A spring-applied brake holds each drive wheel of the robot when power is off. Your part carries the brake's body on the fixed axle and keeps it from turning. Datum is the axle's centre. The axle is just under 17 mm round with two flats 15 ±0.2 mm apart, above and below. The part slides along it up to a shoulder, and the wheel's beam then closes the space, which is 8 mm long. The brake body, 84 mm across, lies against the shoulder side; its four M4 screws sit on a 72 mm circle at 45 degrees to the flats and reach 7.5 mm into your part.

Holding torque is 5 N m, in either direction. A pivot lug of the frame reaches into the same 8 mm, to within 37 mm ahead of the axle's centre and level with it, and from there down to 29.5 mm below. There it stands on the frame's floor, whose edge is 36 mm ahead of the axle's centre. The beam rocks on the lug's pin, 50 mm ahead of the axle's centre and 1.5 mm above it: the axle sinks by up to 4 degrees and rises by up to 6.2. Two go into every robot, 400 a year.

A full disc under the brake would have to reach 42 mm, and the frame's lug begins at 37 mm. The screws, though, sit at 45 degrees, so I draw a cross: a 36 mm hub and four arms 12 mm wide. The arms reach only 25.5 + 6 = 31.5 mm forward, which clears the lug by 5.5 mm with the beam level. When the axle sinks by 4 degrees, the lower arm swings 1.9 mm nearer and still clears it by 3.6 mm. The floor's edge is closer: the middle of the arm's round end then lies 8.6 mm behind it and 2.4 mm above, which leaves √(8.6² + 2.4²) - 6 = 2.9 mm. The inner corners have 4 mm fillets.

It is laser-cut from 8 mm S355, which fills the space and gives the screws their full 7.5 mm of thread, then tapped and zinc plated. The hole for the axle is broached to measure 17 x 15.02 to 15.05 mm after plating, because the flats must fit closely or the brake rattles at each change of direction. No hole does that for flats of 15 ±0.2 mm: at 15.12 mm, flats of 15.2 mm are 0.08 mm too wide to enter, and flats of 14.8 mm leave 0.32 mm of play. So I ask the axle's designer to hold the flats to 14.97 to 15.00 mm; this plate depends on it. The play is then at least 15.02 - 15.00 = 0.02 mm and at most 15.05 - 14.97 = 0.08 mm, which lets the brake turn by up to 0.6 degrees either way.

At 5 N m the flats bear near their edges, with a peak of about 60 MPa over the 8 mm thickness. That is modest for S355, and each screw carries only 5 / 0.036 / 4 = 35 N.

CAD program (OpenSCAD, mm):

```openscad
// Brake plate. Sits on the axle's flats, between their shoulder and the carrier, and takes the brake's torque.

$fn = 96;
eps = 0.01;

INNER_BEARING = [17, 35, 10];
AXLE_D = INNER_BEARING[0];
AXLE_AF = 15;
BRAKE_PCD = 72;
BRAKE_ANGLES = [45:90:315];
BRAKE_PLATE_T = 8;
BRAKE_PLATE_D = 36;
BRAKE_ARM_W = 12;
BRAKE_SLOT = [AXLE_D, AXLE_AF + 0.035];  // 15.02 to 15.05 after plating, for flats held to 14.97 to 15.00
FILLET_R = 4;


module outline() {
    offset(r = -FILLET_R) offset(delta = FILLET_R) {
        circle(d = BRAKE_PLATE_D);
        for (angle = BRAKE_ANGLES)
            rotate(angle) hull() {
                circle(d = BRAKE_ARM_W);
                translate([BRAKE_PCD / 2, 0]) circle(d = BRAKE_ARM_W);
            }
    }
}

// Round holes on the brake's pitch circle.
module holes(d) {
    for (angle = BRAKE_ANGLES)
        rotate(angle) translate([BRAKE_PCD / 2, 0]) circle(d = d);
}

module plate() {
    difference() {
        linear_extrude(BRAKE_PLATE_T) outline();
        translate([0, 0, -eps]) linear_extrude(BRAKE_PLATE_T + 2 * eps) {
            square(BRAKE_SLOT, center = true);  // broached
            holes(4);  // tapped
        }
    }
}

plate();
```
